- Carries the welding-wire spool on a robot's turret, and the fitting where the wire enters its conduit.
- Datum: centre of four M8 threads in a vertical machined face, 84 mm apart along the robot and 36 mm in height.
- Spool: 300 mm across and 100 mm wide. It turns on an axle with an M12 stud, 174 mm above the datum. Its near side runs 16 mm out from the machined face. Spool and hub weigh 16.3 kg.
- Conduit fitting: M12 thread, seated 349 mm above the datum, 5 mm forward and 54 mm out, leaning back 20°.
- In a crash the turret stops hard: allow 3 g on the spool in any level direction.
- Spatter and dust.
- Quantity: 600 a year.

One sheet can do both jobs: an upright for the axle and a hood over the spool for the conduit. It is laser-cut from 6 mm S235, bent once and powder-coated. The bend line is slanted, which turns the hood back by the 20° that the fitting needs without a second part.

The load acts about 63 mm outside the upright. Weight gives 10 N m. A sideways 3 g, at 156 mm above the upper screws, gives 75 N m more. With a width of 130 mm, less two 9 mm holes, the stress there is about 126 MPa, roughly half the yield of S235, so no rib is needed.

The hood passes the spool's rim with 6.6 mm to spare at the closest point. It reaches 109 mm out from the machined face and so covers most of the spool's width. Its free corners are rounded to 14 mm.

The part in build123d (millimetres):

```python
"""Reel bracket. x points forward, y out from the machined face and z up; the datum, the centre of the four M8 threads, lies at (-135, 196, 238)."""

from build123d import *

PX, PY, PZ = Vector(1, 0, 0), Vector(0, 1, 0), Vector(0, 0, 1)
NZ = -PZ
CLEARANCE = {3: 3.4, 4: 4.5, 5: 5.5, 6: 6.6, 8: 9, 10: 11, 12: 13.5, 16: 18}
REEL_PAD, REEL_X, REEL_Z = 196, -135, 412
REEL_SHEET, REEL_WIDTH, REEL_BOTTOM, REEL_TOP, REEL_REACH, REEL_CORNER, REEL_LEAN = 6, 130, 204, 585, 305, 14, 20
CONDUIT = (5, 250)
CONDUIT_HOLE = 12.5


def face(origin, out):
    """The plane at origin that looks along out."""
    return Plane(Vector(origin), x_dir=PY if abs(Vector(out).X) > 0.9 else PX, z_dir=out)


def corners(centre, out, width, height):
    return [face(centre, out).from_local_coords((u * width / 2, v * height / 2)) for u, v in ((1, 1), (-1, 1), (-1, -1), (1, -1))]


REEL_HOOD = Pos(REEL_X, 0, REEL_TOP) * Rot(0, -REEL_LEAN, 0)  # the top of the reel bracket, which leans back
REEL_SCREWS = corners((REEL_X, REEL_PAD, 238), PY, 84, 36)


def rod(origin, out, d, length):
    return Solid.make_cylinder(d / 2, length, face(origin, out))


def bent_strip(line, thickness, radius, plane, width):
    """A strip of sheet whose inner face follows line, which turns to the left at each corner."""
    points = [Vector(p) for p in line]
    ways = [(b - a).normalized() for a, b in zip(points, points[1:])]
    outs = [Vector(w.Y, -w.X) * thickness for w in ways]
    outer = [points[0] + outs[0], *(p + a + b for p, a, b in zip(points[1:], outs, outs[1:])), points[-1] + outs[-1]]
    with BuildSketch() as strip:
        Polygon(*[tuple(p)[:2] for p in outer + points[::-1]], align=None)
        for bends, r in ((points[1:-1], radius), (outer[1:-1], radius + thickness)):
            fillet([v for v in strip.vertices() if any((Vector(v) - p).length < 0.01 for p in bends)], r)
    return Solid.extrude(plane * strip.face(), plane.z_dir * width)


def on_hood(u, y, w):
    return (REEL_HOOD * Pos(u, y, w)).position


def reel_upright():
    """The corners of the reel bracket's upright, as z and x; the first two lie just under the bend."""
    top = [on_hood(side * REEL_WIDTH / 2, 0, -3 * REEL_SHEET) for side in (-1, 1)]
    return [*((p.Z, p.X) for p in top), *((REEL_BOTTOM, REEL_X + side * REEL_WIDTH / 2) for side in (1, -1))]


inside = REEL_PAD + REEL_SHEET
with BuildPart() as bracket:
    add(REEL_HOOD * bent_strip([(REEL_REACH, -REEL_SHEET), (inside, -REEL_SHEET), (inside, -3 * REEL_SHEET)], REEL_SHEET, REEL_SHEET, Plane.YZ.offset(-REEL_WIDTH / 2), REEL_WIDTH))
    with BuildSketch(Plane((0, REEL_PAD, 0), PZ, PY)):
        Polygon(*reel_upright(), align=None)
    extrude(amount=REEL_SHEET)
    fillet([e for e in bracket.edges() if abs(e.length - REEL_SHEET) < 0.01 and (e.center().Y > REEL_REACH - 1 or e.center().Z < REEL_BOTTOM + 1)], REEL_CORNER)
    add([rod(p, PY, CLEARANCE[8], REEL_SHEET) for p in REEL_SCREWS], mode=Mode.SUBTRACT)
    add(rod((REEL_X, REEL_PAD, REEL_Z), PY, CLEARANCE[12], REEL_SHEET), mode=Mode.SUBTRACT)
    add(REEL_HOOD * rod((*CONDUIT, 0), NZ, CONDUIT_HOLE, REEL_SHEET), mode=Mode.SUBTRACT)

result = bracket.part
```
